Design the rail that runs along the top of each side wall of a tracked rover. Distances are from its rear end.
- Two legs, 30 mm square with M8 threads in their top ends, stand under it at 30.9 and 749.1 mm.
- One camera post of the same section, threaded M8 in its foot, stands on it: at 720 mm on the left side, at 660 mm on the right.
- Three cross rails, 30 mm square, butt against its inner face at 125, 375 and 750 mm.
- A sheet deck lies flat on top.
- A plate lies flat across the front end, at 765 mm.
- A strap fitting is held on the rear end by one central M8 screw.

Between the legs it carries 800 N in a hard jolt. Customers will hang extra equipment on it. Outdoors, wet. 24 a year.

Customers will add things at places I can't know, so I use 30 mm slotted profile, whose outer slot takes a nut at any free point once an end fitting is off. It is sawn to 765 mm and anodised. The leg bolts bar the top and bottom slots near both ends, and the screws of the cross rails' brackets bar the inner one, so nuts for those three must be slid in before these bolts and screws.

Taken as one load in the middle of the 718 mm between the legs, 800 N gives 144 N m. With a second moment of about 28,000 mm⁴ that is 77 MPa, well under the alloy's yield.

The leg bolts drop through 9 mm holes from above. Their seats are 14 mm across and 9.5 mm deep, just past the slot's floor, so the heads bear on the core and stay 1.5 mm below the rail's top face. The post bolts come from below, in the same kind of seat. I drill both post positions in every rail, so one part serves left and right. The profile's core is tapped M8, 20 mm deep, at the rear only.

CAD program (FreeCAD, mm):

```python
"""Side rail.

z runs forward from the rail's rear end, and +y is its top. wall_half, rail_rear, leg_y and post_y are measured from the rover's middle;
in post_y, -1 is the left side and 1 the right.
"""

import math
import FreeCAD as App
import Part
from FreeCAD import Vector

cover_t = 0.91
clear = {3: 3.4, 4: 4.5, 5: 5.5, 6: 6.6, 8: 9}
bar = 30
slot_w, lip_t, slot_depth, core_d = 8.2, 2.2, 9, 6.8
seat_d, seat_depth = 14, 9.5  # counterbores for cap screws
wall_half = 375
rail_rear = -390
leg_y = wall_half - cover_t - bar / 2
post_y = {-1: 330, 1: 270}


def outline(corners):
    """A closed face through corners (x, y, radius)."""
    ends = []
    for before, here, after in zip(corners[-1:] + corners[:-1], corners, corners[1:] + corners[:1]):
        point, radius = Vector(here[0], here[1], 0), here[2]
        back = (Vector(before[0], before[1], 0) - point).normalize()
        on = (Vector(after[0], after[1], 0) - point).normalize()
        half = back.getAngle(on) / 2
        leg = radius / math.tan(half)
        crown = point + (back + on).normalize() * (radius / math.sin(half) - radius)
        ends.append((point + back * leg, crown, point + on * leg))
    edges = []
    for (start, middle, end), following in zip(ends, ends[1:] + ends[:1]):
        edges.append(Part.Arc(start, middle, end).toShape())
        if (following[0] - end).Length > 1e-6:
            edges.append(Part.LineSegment(end, following[0]).toShape())
    return Part.Face(Part.Wire(edges))


AHEAD, UP = Vector(0, 1, 0), Vector(0, 0, 1)


def holes(shape, way, points, d, start, end):
    """Cuts holes along y or z from start to end; points gives the two other coordinates, in the order x, y, z."""
    start, end = min(start, end), max(start, end)
    tools = []
    for a, b in points:
        base = Vector(a, b, start) if way == UP else Vector(a, start, b)
        # a quarter turn puts the seam of a cross hole in the open slot
        tools.append(Part.makeCylinder(d / 2, end - start, base, way).rotated(base, way, 90))
    return shape.cut(tools)


def profile_corners():
    """The outline of the 30 x 30 profile, counter-clockwise."""
    h, w, under, floor = bar / 2, slot_w / 2, bar / 2 - lip_t, bar / 2 - slot_depth
    half_slot = [(h, w, 0.6), (under, w, 0.6), (under, 8.25, 0.4), (9.4, 8.25, 0.4), (floor, 4.85, 0.4)]
    side = [(x, -y, r) for x, y, r in half_slot] + half_slot[::-1] + [(h, h, 2)]
    return [((x, -y, -x, y)[k], (y, x, -y, -x)[k], r) for k in range(4) for x, y, r in side]


corner_voids, corner_void_d = [(a, b) for a in (-11.6, 11.6) for b in (-11.6, 11.6)], 4.4


def profile(length):
    """Slotted profile along z from 0."""
    shape = outline(profile_corners()).extrude(UP * length)
    shape = holes(shape, UP, [(0, 0)], core_d, 0, length)
    return holes(shape, UP, corner_voids, corner_void_d, 0, length)


def seated_holes(shape, heights, size, side=1):
    """Holes across a profile, with the seat for a cap screw's head on its +y or -y side."""
    shape = holes(shape, AHEAD, [(0, z) for z in heights], clear[size], -bar / 2, bar / 2)
    return holes(shape, AHEAD, [(0, z) for z in heights], seat_d, side * (bar / 2 - seat_depth), side * bar / 2)


side_rail_len, side_rail_holes, side_rail_thread = wall_half - rail_rear, [e * leg_y - rail_rear for e in (-1, 1)], 20
post_holes = [y - rail_rear for y in post_y.values()]  # one rail serves either side

rail = profile(side_rail_len)
rail = seated_holes(rail, side_rail_holes, 8)
rail = seated_holes(rail, post_holes, 8, -1)
rail = holes(rail, UP, [(0, 0)], 8, 0, side_rail_thread)

result = rail
Part.show(result)
```
